Close the gear case in the left wheel arm of a floor robot against dust, and steady the outer ends of its shafts. Datum: pivot axis at (0, 0), wheel axle at (63, 0), y toward the robot's top, heights outboard from the case's inner face, all in mm.

- The case rim, at height 13, follows a belt round circles at the pivot (radius 12.4), (28.9, 7.1) (14.6), (46.3, 5.1) (16.4), (62, 16.8) (4) and the axle, where it swells to 18.5. Draft sets the rim 0.14 inside this line, and its wall is 1.46 thick there.
- Fixed 2 mm gear pins at (13.6, 3.4), (28.9, 7.1) and (46.3, 5.1), and the turning 3.6 mm axle tip, end at height 15.6. A pin pushes sideways with up to 40 N.
- Screw bosses: (11, -9.3), (42, -11), (62, 16.8).
- As the arm swings, a fixed tower passes its nose at height 14.7, in directions from 187 to 210°; over the pivot it is at 19.5.
- 500,000 yearly.

PC-ABS, moulded, gives a thin cover with accurate shaft seats in one piece. The plate is 2 mm thick and stays 0.1 mm inside the belt line, so it overhangs the drafted rim by 0.04 mm, which does no harm.

Two millimetres is too short for the pins, so a drafted boss stands over each. The seats are 2.8 mm deep and closed at the end, which keeps dust out. A pin enters by 2.6 mm and, less the seat's 0.3 mm lead-in and its own 0.2 mm chamfer, bears on 2.1 mm: 40 / (2 × 2.1) = 9.5 MPa, far below the 50 MPa or so at which PC-ABS yields. The pin seats have 0.08 mm of play. The axle's has 0.2 mm, because it turns.

A plain plate would reach height 15 and strike the tower, which comes in to 14.7 at the pivot end. The nose is therefore bevelled toward 198.5°, the middle of the swing, by 1.3 mm over 8 mm, down to 13.7. The other outer edges are rounded.

At the axle end a 1.2 mm lap reaches inside the case wall, so dust has no straight way in there. Three 2.5 mm holes take the screws.

The part in FreeCAD (millimetres):

```python
"""Left arm lid."""

import math
import FreeCAD as App
import Part
from FreeCAD import Vector

WALL = 2
LEAD_IN = 0.3
SMALL_CLEAR = 2.5
PIN_D = 2
ARM_L = 63
ARM_DROP = 30
ARM_SWING = 23
ARM_W = 15
ARM_END_R = 18.5
ARM_NOSE_R = 12.4
LID_SEAT = 2.8
WHEEL_MODULE, WHEEL_TEETH = 0.7, [(12, 28), (12, 33), (12, 38), (12, 38)]  # driver, driven
LID_SCREWS = [(11, 9.3), (42, 11), (62, -16.8)]
LID_BEVEL_L, LID_BEVEL_DEPTH = 8, 1.3  # the lid's nose is bevelled, so that it swings clear of the side cliff sensor's tower
AXLE_D = 4
AXLE_TIP_D = 3.6  # the axle steps down behind its bush, so that the gear's knurl passes through it


def polar(r, angle, at=(0, 0)):
    return at[0] + r * math.cos(math.radians(angle)), at[1] + r * math.sin(math.radians(angle))


def bearing(a, b):
    return math.degrees(math.atan2(b[1] - a[1], b[0] - a[0]))


def meet(a, ra, b, rb, side=1):
    """The point ra from a and rb from b."""
    d = math.dist(a, b)
    return polar(ra, bearing(a, b) + side * math.degrees(math.acos((ra ** 2 + d ** 2 - rb ** 2) / (2 * ra * d))), a)


def outline(*points):
    """A closed outline of lines; a point given as [x, y] is the middle of an arc between its neighbours."""
    ring = [*points, points[0]]
    edges = []
    for k, (a, b) in enumerate(zip(ring, ring[1:])):
        if isinstance(a, list):
            continue
        if isinstance(b, list):
            c = ring[k + 2]
            edges.append(Part.Arc(Vector(a[0], a[1], 0), Vector(b[0], b[1], 0), Vector(c[0], c[1], 0)).toShape())
        else:
            edges.append(Part.makeLine(Vector(a[0], a[1], 0), Vector(b[0], b[1], 0)))
    return Part.Face(Part.Wire(edges))


def wrap(circles, end_r):
    """The belt line round circles (centre, radius), which are listed anticlockwise, with a disc of end_r round the last."""
    ways = [bearing(a, b) - math.degrees(math.acos((ra - rb) / math.dist(a, b))) for (a, ra), (b, rb) in zip(circles, circles[1:] + circles[:1])]
    points = []
    for k, (c, r) in enumerate(circles):
        start, end = ways[k - 1], ways[k]
        if k == len(circles) - 1:
            # the belt's lines run into the disc before they touch the last circle
            turn = math.degrees(math.acos(r / end_r))
            start, end, r = start - turn, end + turn, end_r
        sweep = (end - start) % 360
        points += [polar(r, start, c), list(polar(r, start + sweep / 2, c)), polar(r, end, c)]
    return outline(*points)


def prism(face, z0, z1):
    """Extrudes a profile from z0 to z1."""
    return face.translated(Vector(0, 0, z0)).extrude(Vector(0, 0, z1 - z0))


def holes(d, places, z0, z1):
    return [Part.makeCylinder(d / 2, z1 - z0, Vector(x, y, z0)) for x, y in places]


def bosses(d, places, z0, z1, taper):
    """Round pads, narrowing toward z1."""
    height = z1 - z0
    top_r = d / 2 - height * math.tan(math.radians(taper))
    return [Part.makeCone(d / 2, top_r, height, Vector(x, y, z0)) for x, y in places]


def bores(d, places, mouth, end):
    """Holes for pins and shafts, with a lead-in at the mouth."""
    r, tools = d / 2, []
    for x, y in places:
        tools.append(Part.makeCylinder(r, end - mouth, Vector(x, y, mouth)))
        tools.append(Part.makeCone(r + LEAD_IN, r, LEAD_IN, Vector(x, y, mouth)))
    return tools


def spacing(module, pair):
    return module * sum(pair) / 2


MOTOR_TURN = 76
HORN_WAY = -90 - ARM_DROP + ARM_SWING / 2  # toward the robot's top in the middle of the swing; the bevel faces 90 degrees from it


def wheel_train():
    steps = [spacing(WHEEL_MODULE, pair) for pair in WHEEL_TEETH]
    first, third = polar(steps[0], MOTOR_TURN - 90), polar(steps[3], 197, (ARM_L, 0))
    return [(0, 0), first, meet(first, steps[1], third, steps[2], -1), third, (ARM_L, 0)]


def arm_circles():
    pivot, first, second, third, axle = wheel_train()
    return [(pivot, ARM_NOSE_R), (second, 14.6), (third, 16.4), (LID_SCREWS[2], 4), (axle, 16.3)]


def arm_plan(inset=0):
    return wrap([(c, r - inset) for c, r in arm_circles()], ARM_END_R - inset)


def lap_plan():
    """A part of a ring round the axle, beyond x = ARM_L + 4 and y = -12."""
    outer, inner = ARM_END_R - 1.8, ARM_END_R - 3
    return outline(
        (ARM_L + 4, math.sqrt(outer ** 2 - 4 ** 2)),
        [ARM_L + outer, 0],
        (ARM_L + math.sqrt(outer ** 2 - 12 ** 2), -12),
        (ARM_L + math.sqrt(inner ** 2 - 12 ** 2), -12),
        [ARM_L + inner, 0],
        (ARM_L + 4, math.sqrt(inner ** 2 - 4 ** 2)),
    )


def make_right_arm_lid():
    under = ARM_W - WALL
    lid = prism(arm_plan(0.1), under, ARM_W)
    lid = lid.makeFillet(0.9, [e for e in lid.Edges if e.BoundBox.ZMin > ARM_W - 0.01])

    corners = [(ARM_NOSE_R - LID_BEVEL_L, ARM_W), (ARM_NOSE_R, ARM_W - LID_BEVEL_DEPTH), (ARM_NOSE_R, ARM_W)]
    profile = Part.makePolygon([Vector(x, -ARM_END_R, z) for x, z in corners + corners[:1]])
    bevel = Part.Face(profile).extrude(Vector(0, 2 * ARM_END_R, 0))
    lid = lid.cut(bevel.rotated(Vector(0, 0, 0), Vector(0, 0, 1), HORN_WAY - 90))

    lid = lid.fuse(prism(lap_plan(), under, under - 1.2)).removeSplitter()  # lap
    lid = lid.cut(holes(SMALL_CLEAR, LID_SCREWS, under, ARM_W))

    pins, axle = wheel_train()[1:4], [(ARM_L, 0)]
    top = under + LID_SEAT + 1.1
    lid = lid.fuse(bosses(PIN_D + 4.4, pins, ARM_W, top, 15) + bosses(AXLE_D + 4.6, axle, ARM_W, top, 15)).removeSplitter()
    for tool in bores(PIN_D + 0.08, pins, under, under + LID_SEAT) + bores(AXLE_TIP_D + 0.2, axle, under, under + LID_SEAT):
        lid = lid.cut(tool)
    return lid


part = make_right_arm_lid()

result = part.mirror(Vector(0, 0, 0), Vector(0, 1, 0))
Part.show(result)
```
